Metal pads on a lifting deck need a top layer that keeps a cart from sliding. 1,200 a year, half of them for mirror-image pads.

- Pad outline, x and y in mm from the deck's centre, corners of 5 mm radius: (301, 130), (301, 560), (176, 560), (176, 480), (231, 425), (231, 130).
- Pad screws at (265, 200), (265, 360), (265, 535), (200, 535), with flush heads 9 mm across. They are driven after this layer is on.
- Load: up to 2.5 kN per pad, from painted or oily steel frames.
- The robot can stop at 0.25 g with a light cart; it must not slip.
- At most 3 mm thick.

A stop at 0.25 g needs a friction coefficient of at least 0.25. Rubber on dry painted steel gives roughly 0.6; the value on oily frames must be tested. NBR is the choice because it stands oil.

The layer is 2 mm thick, which evens out small steps in a cart's frame and stays under the height limit. It covers the whole pad, so a cart's frame finds rubber wherever it bears, and the glue gets all the area there is.

Both faces are the same, so a piece turned over fits the mirror-image pads. One steel-rule die therefore cuts all 1,200, outline and holes in a stroke. The four holes are 10 mm, wide enough for the 9 mm heads to pass: the screws clamp metal, the rubber isn't squeezed, and a pad can be removed with its facing on.

The part in OpenSCAD (millimetres):

```openscad
// Pad facing.

$fn = 96;

pad_x = 301;
pad_ys = [130, 560];
pad_narrow = 70;
pad_wide = 125;
pad_knee = [425, 480];
pad_corner = 5;
facing_t = 2;  // anti-slip rubber on an aluminium back
facing_hole = 10;
jack_x = 200;
rail_x = 265;
end_tube_y = 535;
pad_screws = [[rail_x, 200], [rail_x, 360], [rail_x, end_tube_y], [jack_x, end_tube_y]];
eps = 0.01;

pad_outline = [
    [pad_x, pad_ys[0]],
    [pad_x, pad_ys[1]],
    [pad_x - pad_wide, pad_ys[1]],
    [pad_x - pad_wide, pad_knee[1]],
    [pad_x - pad_narrow, pad_knee[0]],
    [pad_x - pad_narrow, pad_ys[0]]
];

// Rounds the outer corners, then the inner ones.
module rounded(r) {
    offset(r = -r) offset(delta = r)
        offset(r = r) offset(delta = -r)
            children();
}

// Turned over, it serves the left pads too. The pads' screws pass through it.
module pad_facing() {
    difference() {
        linear_extrude(facing_t)
            rounded(pad_corner)
                polygon(pad_outline);
        for (spot = pad_screws)
            translate([spot[0], spot[1], -eps])
                cylinder(d = facing_hole, h = facing_t + 2 * eps);
    }
}

pad_facing();
```
